Technicians step onto a robot's plinth to reach the arm. This piece is the surface they stand on.

Datum: plinth centre, top of its frame.

- The frame is of steel hollow section, 1,200 × 1,160 mm outside. Its members are 50 mm wide with outer corners of 5 mm radius.
- Two bearers, 50 mm wide with the same corners, run front to back, centred at x = ±218. The clear span between them is 386 mm.
- A machine plate, 470 mm square and 19 mm thick, lies in the middle on the same bearers. The piece is welded to it and to the frame.
- Load: 1.5 kN from a person, spread over a strip 300 mm wide; sag at most 1 mm.
- Shoes and hands touch the outer edges.
- Needed: 600 a year.

Sag sets the thickness. A 300 mm strip across the 386 mm span, simply supported with 1.5 kN in its middle, sags 0.67 mm at 8 mm of steel and about 1.6 mm at 6 mm. So it is 8 mm S235 plate, stressed to 45 MPa, which welds straight to the frame.

It is laser-cut in one piece. The outside is 1,198 × 1,158 mm, 1 mm inside the frame all round. There the edge stands over the hollow section's rounded corner, with a groove about 2 mm high beneath it for the weld.

The window is 470.4 mm square, so the machine plate drops in with 0.2 mm a side. Its side edges still lie 7.8 mm over the bearers, 2.8 mm of that on their flat tops.

The outer edges are chamfered 0.5 mm above and below for shoes, hands and paint. The window's edges stay square, as the machine plate fills them.

CAD program (CadQuery, mm):

```python
"""Deck."""

import cadquery as cq

PLATE_EDGE = 0.5
PLINTH_W, PLINTH_D = 1200, 1160
DECK_T = 8
MOUNT_W = 470

opening = (
    cq.Workplane("XY")
    .box(MOUNT_W + 0.4, MOUNT_W + 0.4, DECK_T, centered=(True, True, False))
    .edges("|Z")
    .fillet(5)
)

deck = (
    cq.Workplane("XY")
    .box(PLINTH_W - 2, PLINTH_D - 2, DECK_T, centered=(True, True, False))
    .edges("|Z")
    .fillet(4)
    .faces("|Z")
    .edges()
    .chamfer(PLATE_EDGE)
    .cut(opening)
)

result = deck
```
